In our sputtering chamber a brush on the moving wafer fork picks up 600 W of RF bias at 13.56 MHz. Please design the water-cooled conductor that it slides on; we build 12 a year.

x is measured from the wafers' lane, y along the chamber, z from the floor's upper face.

- Brush: 16 mm long, runs at x = -266 on a surface at z = 29, its centre between y = 407 and 1,187, with 6.6 N. It also travels on to y = 1,697 and back. Off the conductor it hangs 2.9 mm lower; its ends are bevelled 2 mm high over 3 mm.
- Feedthroughs: 8 mm bores in the 30 mm floor at x = -266 and -202, y = 1,230. The matching network below takes both ends, and the water, down to z = -68.
- Insulating saddles for 8 mm stock: under both lines at y = 470 and 850.
- Earthed metal will follow your course 2 mm away. The chamber's ledge stands at x = -280.

The water has to enter and leave through the floor at y = 1,230, where the current enters too, so the rail is a hairpin: out along x = -266, back along x = -202, with both legs turned down. It is one copper tube, 8 x 1 mm, without a joint in vacuum. At 13.56 MHz the current stays in the outer 0.02 mm, so the 6 mm water bore costs no conductance. Silver plating, 10 µm, keeps the sliding contact free of copper oxide.

All four bends have a 24 mm radius. The straight top runs from y = 394 to 1,206 and holds the whole 16 mm brush at both ends of its stroke. Beyond it the bend falls away. A returning brush, 2.9 mm low, meets it where it slopes about 26 degrees, less than the brush's own bevel of 34, and rides up.

The longest span is 380 mm. Under the brush it sags 6.6 x 380³ / (48 x 120,000 x 137) = 0.5 mm, which leaves 1.5 mm to earthed metal.

The part in OpenSCAD (millimetres):

```openscad
// Bias rail. A hairpin: both legs end inside the matching network.
// z = 0 lies on the axis of the tube's straight lines, 25 above the floor's upper face.

$fn = 96;

BIAS_XS = [-266, -202];
BIAS_YS = [370, 1230];
BIAS_LEG = 93;
BIAS_BEND = 24;
COIL_D = 8;
COIL_WALL = 1;

BIAS_COURSE = [
    [BIAS_XS[0], BIAS_YS[1], -BIAS_LEG],
    [BIAS_XS[0], BIAS_YS[1], 0],
    [BIAS_XS[0], BIAS_YS[0], 0],
    [BIAS_XS[1], BIAS_YS[0], 0],
    [BIAS_XS[1], BIAS_YS[1], 0],
    [BIAS_XS[1], BIAS_YS[1], -BIAS_LEG]
];

function unit(v) = v / norm(v);

// Stations [centre, tangent] round a right-angled corner p, from direction a to b
function bend(p, a, b, radius) =
    let (steps = $fn / 4)
    [for (k = [0 : steps])
        let (s = 90 * k / steps)
        [p + radius * ((sin(s) - 1) * a + (1 - cos(s)) * b),
         cos(s) * a + sin(s) * b]];

// Sideways direction of the section at station i, carried along without twist
function side(tangents, i) =
    i == 0 ? [1, 0, 0] :
    let (u = side(tangents, i - 1), a = tangents[i - 1], b = tangents[i])
    u - (u * b) / (1 + a * b) * (a + b);

function quad(a, b, c, d) = [[a, b, c], [a, c, d]];

// Tube along a course with right-angled corners that starts along z
module bent_tube(course, radius, d, wall) {
    n = $fn;
    last = len(course) - 1;
    ways = [for (i = [0 : last - 1]) unit(course[i + 1] - course[i])];
    stations = [
        [course[0], ways[0]],
        for (i = [1 : last - 1])
            each bend(course[i], ways[i - 1], ways[i], radius),
        [course[last], ways[last - 1]]
    ];
    tangents = [for (s = stations) s[1]];
    end = len(stations) - 1;

    // Each station has an outer ring, then an inner ring
    points = [
        for (i = [0 : end])
            let (u = side(tangents, i), v = cross(tangents[i], u))
            for (r = [d / 2, d / 2 - wall], j = [0 : n - 1])
                let (a = 360 * j / n)
                stations[i][0] + r * (cos(a) * u + sin(a) * v)
    ];

    skin = [
        for (i = [0 : end - 1], j = [0 : n - 1])
            let (k = (j + 1) % n, p = 2 * n * i, q = p + 2 * n)
            each concat(
                quad(p + j, q + j, q + k, p + k),
                quad(p + n + j, p + n + k, q + n + k, q + n + j)
            )
    ];

    rims = [
        for (j = [0 : n - 1])
            let (k = (j + 1) % n, q = 2 * n * end)
            each concat(
                quad(j, k, n + k, n + j),
                quad(q + j, q + n + j, q + n + k, q + k)
            )
    ];

    polyhedron(points = points, faces = concat(skin, rims), convexity = 6);
}

bent_tube(BIAS_COURSE, BIAS_BEND, COIL_D, COIL_WALL);
```
